This link carries a 500 kg robot's forearm and leans 55° each way about the shoulder. From the shoulder axis and the mid-plane (x right, z up the link): a reducer drives it at x = -200, through a 300 mm pilot and eighteen M16 at 118 mm radius, with 22 kN m at peak, and is wet with grease on that face, which the link must close; at x = 87 to 147 it rides, free endways, on two 90 x 160 x 30 bearings. At z = 1,450 two 100 mm pins, under caps with eight M10 at 78 mm radius seated at x = ±206, hold an elbow 248 mm wide, with up to 54 kN in steady work. Spring struts, 120 mm thick, pull 15 kN each at x = ±270, z = 1,228, from pins seated at x = ±222 (30 mm spigot, six M8 at 29 mm radius). It swings between walls 476 mm apart, whose blocks stop it at ±57° with 2.2 kJ. A crank turns on the same axis, its hub from x = 157, and tilts the elbow by a rod behind the link. At 56° either way from square, the elbow's tail meets two pads on the link's back, or the crank meets one. A 23 mm cable bundle runs up inside, in four clamps with two M6 each, 56 mm apart, and an earth wire ends on an M6 in the fork's floor. Need: 100 a year.

A load held out sideways twists this link as well as bending it, so the middle is a box, 410 mm wide, with a 22 mm front wall and 27 mm sides, which the draft thins to 22 mm at the front. Both ends must open: below into two legs for the drive and the bearings, above into a fork of 296 mm, which clears the elbow by 24 mm a side.

Ductile iron, sand cast, suits 100 a year. One core runs through foot, box and fork, so it is held at both ends, and the cables use the same way. Three diamond windows pierce the front.

At the box's lower right front corner the side slopes in to the leg. A straight core would leave only 6 mm of wall there, too little to cast soundly beside 22 mm, so the core's right side tapers from x = 178 at z = 540 to x = 163 at its floor, which leaves about 20 mm.

The legs are 49 and 44 mm thick, with bosses where seats need depth, such as the 62 mm bearing bore. Only the drive side locates the link endways. The reducer's pilot centres it, and a radial slot lets the dowel set just the angle.

For the stops, two lugs stand opposite each other on the left leg. Both meet their blocks at once, so the blow is a couple and spares the reducer's bearings.

The part in CadQuery (millimetres):

```python
"""Lower arm."""

import math
import cadquery as cq


class Pad:
    def __init__(self, width, length, height):
        self.width, self.length, self.height = width, length, height


ARM_LENGTH = 1450
DRAFT, STOCK, LEAD_IN = 1.2, 3, 0.8
RAW_GAP = 5  # between a face that stays as cast and what moves past it
DOWEL = (10, 20)
ZERO_PIN = 8
SLOT_FLOAT, SLOT_LEAD_IN = 1, 0.5  # a dowel's room each way along its slot, and the slot's chamfer
SLIP = 0.03
RING_FIT = 0.012
PITCH = {3: 0.5, 4: 0.7, 6: 1, 8: 1.25, 10: 1.5, 12: 1.75, 16: 2, 20: 2.5}
CLEARANCE = {3: 3.4, 4: 4.5, 6: 6.6, 8: 9, 10: 11, 12: 13.5, 16: 17.5, 20: 22}
BUFFER = Pad(36, 46, 35)
ARM_BUFFER = Pad(38, 50, 50)
LINKAGE_STOP = 56
CHEEK_IN = 238
CHEEK_SEAT = 297
ARM_LUGS = (15, 195)
LUG_SPREAD, LUG_R, LUG_END = 14, (187, 237), CHEEK_IN - RAW_GAP  # the spread is in degrees to the middle of each pad
ARM_HALF, ARM_WALL, ARM_SLOPE, ARM_TOP_R, ARM_EDGE = 205, 22, 11, 115, 12
KNEE_Z, KNEE_R, WAIST = 415, 300, (440, 480, -400)
LEFT_LEG, RIGHT_LEG = (-190, -141, 205), (108, 152, 140)  # from x, to x, radius
ARCH_TOP, FORK_HALF, FORK_FLOOR, FORK_FALL = 400, 148, 1245, 46
ARCH_BLEND, FORK_BLEND = (254, 68), (85, 55)  # how far forward each starts, and its radius
DIAMOND_Z, DIAMOND_PITCH, DIAMOND_HALF = 858, 223, (63, 112)
CLAMP_HEIGHTS = (451, 1258)
ARM_ROOM_HALF, FLANK_CLAMP_HEIGHTS = 178, (700, 1010)
BALANCER_RISE = 1228
BALANCER_BOSS = 222
CARRIER_FACE, ELBOW_CAP_FACE = 200, 206
OUTPUT_BOSS_R, CAP_BOSS_R, BALANCER_BOSS_R = 176, 101, 43
BEAM_HALF = 85
REDUCER_2 = {"carrier": (150, -97, 42), "output": -97, "carrier_bolts": (16, 118, 18)}
JOURNAL_BEARING = (90, 160, 30)
LARGE_SEAL = (100, 125, 12)
CLAMP_SCREW_HALF = 28
CLAMP_HEAD_SUNK = 1.3  # the clamps' screws bear in countersinks that are cut under the cast skin


def facing(origin, z, x):
    return cq.Location(cq.Plane(origin, x, z))


def beside(s, x, y=0, z=0):
    """On a face that looks left (s = -1) or right, its y upward."""
    return facing((x, y, z), (s, 0, 0), (0, s, 0))


def ahead(y, z=0, x=0):
    return facing((x, y, z), (0, -1, 0), (1, 0, 0))


def behind(y, z=0, x=0):
    return facing((x, y, z), (0, 1, 0), (-1, 0, 0))


def under(z, x=0, y=0):
    return facing((x, y, z), (0, 0, -1), (1, 0, 0))


def shift(x, y, z=0):
    return cq.Location((x, y, z))


def up(z):
    return shift(0, 0, z)


def tilt(angle):
    """A turn about x."""
    return cq.Location((0, 0, 0), (1, 0, 0), angle)


def position(place):
    return place.toTuple()[0]


def polar(r, angle):
    return r * math.cos(math.radians(angle)), r * math.sin(math.radians(angle))


def spots(face, points):
    return [face * shift(x, y) for x, y in points]


def circle(face, r, count):
    return spots(face, [polar(r, 360 * k / count) for k in range(count)])


SIDES = (-1, 1)
FLIP = tilt(180)


def joined(arcs):
    """The face inside arcs (start, middle, end) and corners (point,), with straight lines from one to the next."""
    end = arcs[0][0]
    path = cq.Workplane("XY").moveTo(end.x, end.y)
    for arc in arcs:
        if (arc[0] - end).Length > 1e-6:
            path = path.lineTo(arc[0].x, arc[0].y)
        if len(arc) == 3:
            path = path.threePointArc(arc[1], arc[2])
        end = arc[-1]
    return cq.Face.makeFromWires(path.close().val())


def rounded(*corners):
    """A polygon of corners (u, v) or (u, v, radius)."""
    points, arcs = [cq.Vector(*corner[:2]) for corner in corners], []
    for k, (point, corner) in enumerate(zip(points, corners)):
        if len(corner) == 2 or not corner[2]:
            arcs.append((point,))
            continue
        a, b = (points[k - 1] - point).normalized(), (points[(k + 1) % len(points)] - point).normalized()
        half, r = math.acos(a.dot(b)) / 2, corner[2]
        arcs.append((point + a * (r / math.tan(half)), point + (a + b).normalized() * (r / math.sin(half) - r), point + b * (r / math.tan(half))))
    return joined(arcs)


def oblong(u0, u1, v0, v1, r=0):
    return rounded((u0, v0, r), (u1, v0, r), (u1, v1, r), (u0, v1, r))


def belt(*circles):
    """The outline of a belt round circles (u, v, radius), anticlockwise; a negative radius makes a hollow."""
    normals = [math.degrees(math.atan2(b[1] - a[1], b[0] - a[0]) - math.acos((a[2] - b[2]) / math.dist(a[:2], b[:2]))) for a, b in zip(circles, circles[1:] + circles[:1])]
    arcs = []
    for k, (u, v, r) in enumerate(circles):
        sweep = (normals[k] - normals[k - 1]) % 360 - (360 if r < 0 else 0)
        arcs.append(tuple(cq.Vector(u, v) + cq.Vector(*polar(r, normals[k - 1] + sweep * f)) for f in (0, 0.5, 1)))
    return joined(arcs)


PLAN = cq.Location()
SIDE_VIEW, FRONT_VIEW = cq.Location(cq.Plane.named("YZ")), cq.Location(cq.Plane.named("XZ"))


def prism(outline, start, end, view=PLAN):
    solid = cq.Solid.extrudeLinear(outline, cq.Vector(0, 0, end - start))
    return cq.Workplane(obj=solid.moved(view * up(start)))


def drafted(outline, height):
    """A prism that narrows upward by the pattern's draft."""
    return cq.Solid.extrudeLinear(outline, cq.Vector(0, 0, height), DRAFT)


def spun(profile):
    return cq.Solid.revolve(rounded(*profile).moved(FRONT_VIEW), 360, cq.Vector(0, 0, 0), cq.Vector(0, 0, 1))


def turned(profile, places):
    """Revolves corners (radius, z) about each place's z."""
    solid = spun(profile)
    return cq.Workplane("XY").newObject([solid.moved(place) for place in places])


def broken(*corners):
    """A lathe profile; a corner (radius, z, size) is chamfered."""
    profile = []
    for k, corner in enumerate(corners):
        if len(corner) == 2:
            profile.append(corner)
            continue
        for other in (corners[k - 1], corners[(k + 1) % len(corners)]):
            f = corner[2] / math.dist(corner[:2], other[:2])
            profile.append((corner[0] + (other[0] - corner[0]) * f, corner[1] + (other[1] - corner[1]) * f))
    return profile


def boss(places, r, depth):
    """A cast boss behind a face that is machined."""
    return turned([(0, -depth), (r + (depth + STOCK) * math.tan(math.radians(DRAFT)), -depth), (r, STOCK), (0, STOCK)], places)


def is_sharp(part, edge, least=25):
    """Whether two faces meet at the edge at more than an angle."""
    faces = edge.ancestors(part, "Face").Faces()
    if len(faces) != 2:
        return False
    middle = edge.positionAt(0.5)
    return math.degrees(faces[0].normalAt(middle).getAngle(faces[1].normalAt(middle))) > least


class Seat:
    """Faced to face_r, then bores (radius, depth); as cast inside open_r."""

    def __init__(self, place, face_r, steps, open_r):
        self.place, self.face_r, self.steps, self.open_r = place, face_r, steps, open_r


def drilled(places, d, depth, tap=0, thread=0, chamfer=0):
    """The cutters of a hole at each place."""
    r, mouth = d / 2, (tap or d) / 2
    entry = [(mouth + chamfer, 0), (mouth, -chamfer)] if chamfer else [(r, 0)]
    threaded = [(mouth, -thread), (r, -thread)][: 1 + (depth > thread)] if tap else []
    cutter = spun([(0, 0), *entry, *threaded, (r, -depth), (0, -depth - 0.6 * r)])
    return [cutter.moved(place) for place in places]


def reamed(places, d, depth):
    return drilled(places, d, depth, chamfer=0.5)


def countersunk(places, size, depth, sunk):
    """For an ISO 10642 head, which lies so far under the face."""
    sink = round(2.24 * size + 2 * sunk, 2)
    return drilled(places, CLEARANCE[size], depth, chamfer=(sink - CLEARANCE[size]) / 2)


def tapped(places, size, thread, through=False, pitch=None):
    pitch = pitch or PITCH[size]
    return drilled(places, round(size - pitch, 1), thread + (0 if through else 2 * pitch), size, thread, 0.5)


def ports(places, wall):
    """M10x1 through a wall, here for a grease nipple."""
    return tapped(places, 10, wall, through=True, pitch=1)


def drill(part, *drillings):
    return part.cut(cq.Workplane("XY").newObject([cutter for cutters in drillings for cutter in cutters]))


def machine(part, *seats):
    for seat in seats:
        corners, level = [(0, STOCK + 1), (seat.face_r, STOCK + 1), (seat.face_r, 0)], 0
        for r, depth in seat.steps:
            corners, level = corners + [(r, level, LEAD_IN), (r, -depth)], -depth
        part = part.cut(turned(broken(*corners, (0, level)), [seat.place]))
    return part


def carrier_dowel(frame, reducer):
    """It clocks the carrier, between two screws; z points out of the casting and x away from the axis."""
    _, r, count = reducer["carrier_bolts"]
    return frame * cq.Location((0, 0, 0), (0, 0, 1), 180 / count) * shift(r, 0, reducer["output"])


def dowel_slot(part, place, pin=DOWEL):
    """It points at the pilot or first dowel, so its own dowel only clocks the part, however their distance scatters"""
    r, depth = (pin[0] + SLIP) / 2, pin[1] / 2 + 1
    slot, mouth = (belt(*[(s * SLOT_FLOAT, 0, r + out) for s in SIDES]) for out in (0, SLOT_LEAD_IN))
    lead_in = cq.Solid.extrudeLinear(mouth, cq.Vector(0, 0, 2 * SLOT_LEAD_IN), 45)
    return part.cut(prism(slot, -depth, 0, place)).cut(cq.Workplane(obj=lead_in.moved(place * FLIP)))


def zero_holes(*places):
    """The link stands upright, at zero, when a gauge pin passes through the left wall into this hole."""
    return reamed(places, ZERO_PIN, 7)


def buffer_bolts(places, pad):
    return [place * shift(0, s * (pad.length / 2 - 11)) for place in places for s in SIDES]


def lug_face(pad, s, angle, way, radii):
    """Where a buffer stands on a lug and looks forward (way = 1) or back; the radius at this angle halves its height."""
    return tilt(angle) * (ahead if way > 0 else behind)(way * pad.height / 2, sum(radii) / 2, s * (LUG_END - pad.width / 2))


def wedge(spread, *radii):
    """It fits between two of the arm's buffers, which lie spread degrees to either side."""
    c, s = polar(1, spread)
    half = ARM_BUFFER.height / 2
    right = [(r * s - half * c, r * c + half * s) for r in radii]
    return rounded(*right, *[(-u, v) for u, v in reversed(right)])


def clamp_bolts(place):
    return spots(place, [(s * CLAMP_SCREW_HALF, 0) for s in SIDES])


ARM_ZERO = (34, 248)


def arm_front(z):
    """A place on the arm's sloping front, its y up the slope."""
    slope = math.radians(ARM_SLOPE)
    return ahead(-(ARM_TOP_R + (ARM_LENGTH - z) * math.sin(slope)) / math.cos(slope), z) * tilt(-ARM_SLOPE)


def linkage_block(place):
    """It stands out of the arm's back and carries a buffer."""
    x, y, z = position(place)
    block = drafted(oblong(x - 23, x + 23, z - 28, z + 28, 5), y + 5).mirror("XY").moved(FRONT_VIEW * up(-25))
    return cq.Workplane(obj=block).cut(prism(oblong(-60, 60, -80, 80), 0, 80, place))


ARM_BUFFERS = [lug_face(ARM_BUFFER, -1, angle + way * LUG_SPREAD, way, LUG_R) for angle in ARM_LUGS for way in (1, -1)]
LINKAGE_BUFFERS = [up(ARM_LENGTH) * tilt(-LINKAGE_STOP) * shift(s * 64, 360, -77 - BUFFER.height) for s in SIDES] + [tilt(LINKAGE_STOP) * under(BEAM_HALF + BUFFER.height, 70, 440)]
ARM_EARTH = up(FORK_FLOOR) * tilt(-FORK_FALL) * shift(0, 45)
ARM_NIPPLE = ahead(-95.5, 0, -112)
KNEE = (position(arm_front(KNEE_Z))[1] + KNEE_R / math.cos(math.radians(ARM_SLOPE)), KNEE_Z, KNEE_R)
FLANK_CLAMPS = [arm_front(z) * facing((ARM_ROOM_HALF, 0, -80), (-1, 0, 0), (0, 0, 1)) for z in FLANK_CLAMP_HEIGHTS]
FRONT_BOLTS = [bolt for z in CLAMP_HEIGHTS for bolt in clamp_bolts(arm_front(z))]
FLANK_BOLTS = [beside(1, ARM_HALF + (y + 5) * math.tan(math.radians(DRAFT)), y, z) for clamp in FLANK_CLAMPS for _, y, z in (position(bolt) for bolt in clamp_bolts(clamp))]
ELBOW_CAPS = [beside(s, s * ELBOW_CAP_FACE, 0, ARM_LENGTH) for s in SIDES]
BALANCER_BOSSES = [beside(s, s * BALANCER_BOSS, 0, BALANCER_RISE) for s in SIDES]
ELBOW_CAP_BOLTS = (78, 8)
BALANCER_PIN_BOLTS = (29, 6)
ARM_EYES = [(-230, 560), (-10, 560), (-140, 1040), (30, 1040)]  # fixture holes
ARM_OUTPUT_SEAT = Seat(beside(-1, -CARRIER_FACE - 4), 160, [(REDUCER_2["carrier"][0], 4)], 75)
JOURNAL_SEAT = Seat(beside(1, RIGHT_LEG[1] - STOCK), 90, [(JOURNAL_BEARING[1] / 2 - RING_FIT, 2 * JOURNAL_BEARING[2] + 2)], 75)
ELBOW_PIN_SEATS = [Seat(cap, 108, [(LARGE_SEAL[0] / 2, ELBOW_CAP_FACE - FORK_HALF + 1)], 50) for cap in ELBOW_CAPS]
BALANCER_SEATS = [Seat(place, 46, [(15, 17)], 0) for place in BALANCER_BOSSES]
ARM_SLOT = carrier_dowel(beside(-1, -CHEEK_SEAT), REDUCER_2)
ARM_HOLES = [
    tapped(circle(beside(-1, -CARRIER_FACE), *REDUCER_2["carrier_bolts"][1:]), 16, 32),
    tapped(buffer_bolts(ARM_BUFFERS, ARM_BUFFER) + buffer_bolts(LINKAGE_BUFFERS, BUFFER) + [ARM_EARTH], 6, 13),
    ports([ARM_NIPPLE], 22),
    zero_holes(beside(-1, LEFT_LEG[0] - 1, *ARM_ZERO)),
    countersunk(FRONT_BOLTS, 6, ARM_WALL, CLAMP_HEAD_SUNK),
    countersunk(FLANK_BOLTS, 6, ARM_HALF - ARM_ROOM_HALF, CLAMP_HEAD_SUNK),
    *[tapped(circle(cap, *ELBOW_CAP_BOLTS), 10, 23) for cap in ELBOW_CAPS],
    *[tapped(circle(place, *BALANCER_PIN_BOLTS), 8, 20) for place in BALANCER_BOSSES],
]
ARM_TOOLING = [drilled(spots(beside(s, s * ARM_HALF), [(s * y, z) for y, z in ARM_EYES]), 9, 28) for s in SIDES]


def arm_room():
    """The box section, with a cable opening in the web at each end."""
    floor, fall = ARCH_TOP + ARM_WALL, math.tan(math.radians(FORK_FALL))
    low, high = (position(arm_front(z) * up(-ARM_WALL))[1:] for z in (floor, 1290))
    room = prism(rounded(low, (16, low[1]), (19, 560), *[(y, FORK_FLOOR - 32 - y * fall) for y in (65, -72)], high), -ARM_ROOM_HALF, ARM_ROOM_HALF, SIDE_VIEW)
    room = room.cut(prism(rounded((148, 296), (193, 296), (193, 662)), -100, 400, FRONT_VIEW))  # the right side follows the flank in to the leg, from x = 178 at z = 540 to 163 at the floor
    room = room.edges().fillet(12)
    room = room.union(prism(oblong(-100, 80, 0, 290, 30), -70, 80, arm_front(floor) * up(-ARM_WALL) * tilt(-90)))
    return room.union(prism(oblong(-80, 80, 0, 130, 25), -90, 110, arm_front(CLAMP_HEIGHTS[1]) * up(-ARM_WALL) * tilt(-90)))


def flared_gap(part, floor, left, right, corner, start, blend):
    """Cuts the gap between two legs; its floor, z = 0 of the place, rolls over into the arm's front."""
    gap = oblong(left, right, 0, 800, corner)
    flare = cq.Solid.revolve(gap.moved(FRONT_VIEW * up(start)), 130, cq.Vector(0, -start, -blend), cq.Vector(1, -start, -blend))
    return part.cut(prism(gap, -400, start, floor * FRONT_VIEW)).cut(cq.Workplane(obj=flare.moved(floor)))


def arm_casting():
    top = (0, ARM_LENGTH, ARM_TOP_R)
    left, right = (prism(belt((0, 0, leg[2]), WAIST, top, KNEE), 0, reach, SIDE_VIEW) for leg, reach in ((LEFT_LEG, -250), (RIGHT_LEG, 250)))
    arm = left.union(right)
    arm = flared_gap(arm, up(ARCH_TOP) * cq.Location((0, 0, 0), (0, 1, 0), 180), -RIGHT_LEG[0], -LEFT_LEG[1], 92, *ARCH_BLEND)
    flanks = rounded((LEFT_LEG[0], -300), (RIGHT_LEG[1], -300), (RIGHT_LEG[1], 285, 200), (ARM_HALF, 480, 600), (ARM_HALF, 1700), (-ARM_HALF, 1700), (-ARM_HALF, 480, 900), (LEFT_LEG[0], 230, 400))
    front = drafted(flanks, 340)
    back = front.mirror("XY")
    arm = arm.intersect(cq.Workplane(obj=front.moved(FRONT_VIEW)).union(cq.Workplane(obj=back.moved(FRONT_VIEW))))
    arm = flared_gap(arm, up(FORK_FLOOR) * tilt(-FORK_FALL), -FORK_HALF, FORK_HALF, 50, *FORK_BLEND)
    part = arm.val()
    arm = arm.edges().filter(lambda edge: is_sharp(part, edge)).fillet(ARM_EDGE)
    arm = arm.union(boss([ARM_OUTPUT_SEAT.place], OUTPUT_BOSS_R, 25))
    for angle in ARM_LUGS:
        arm = arm.union(prism(wedge(LUG_SPREAD, LUG_R[0] - 30, LUG_R[1]), LEFT_LEG[1] - ARM_EDGE - 2, -CARRIER_FACE, tilt(angle) * SIDE_VIEW))
        arm = arm.union(prism(wedge(LUG_SPREAD, *LUG_R), -CARRIER_FACE, -LUG_END, tilt(angle) * SIDE_VIEW))
    arm = arm.union(boss(ELBOW_CAPS, CAP_BOSS_R, 15))
    arm = arm.union(boss(BALANCER_BOSSES, BALANCER_BOSS_R, 25))
    arm = arm.union(turned([(0, -5), (96, -5), (94, 68, 10), (0, 68)], [beside(1, LEFT_LEG[1])]))
    arm = arm.union(turned([(0, -5), (124, -5), (108, 27, 8), (0, 27)], [beside(-1, RIGHT_LEG[0])]))
    for place in LINKAGE_BUFFERS:
        arm = arm.union(linkage_block(place))
    arm = arm.cut(arm_room())
    arm = arm.cut(turned([(0, -112), (ARM_OUTPUT_SEAT.open_r, -112, 10), (ARM_OUTPUT_SEAT.open_r, 10), (0, 10)], [ARM_OUTPUT_SEAT.place]))
    arm = arm.cut(cq.Workplane("YZ").workplane(offset=80).circle(JOURNAL_SEAT.open_r).extrude(100))
    arm = arm.cut(cq.Workplane("YZ").center(-130, 335).circle(48).extrude(250, both=True))
    across, along = DIAMOND_HALF
    for k in (-1, 0, 1):
        diamond = rounded((across, 0, 14), (0, along, 20), (-across, 0, 14), (0, -along, 20))
        arm = arm.cut(prism(diamond, -ARM_WALL - 5, 5, arm_front(DIAMOND_Z + k * DIAMOND_PITCH)))
    return arm


casting = arm_casting()
seats = [ARM_OUTPUT_SEAT, JOURNAL_SEAT, *ELBOW_PIN_SEATS, *BALANCER_SEATS]
holes = ARM_HOLES + ARM_TOOLING

piece = machine(casting, *seats)
piece = dowel_slot(piece, ARM_SLOT)
result = drill(piece, *holes)
```
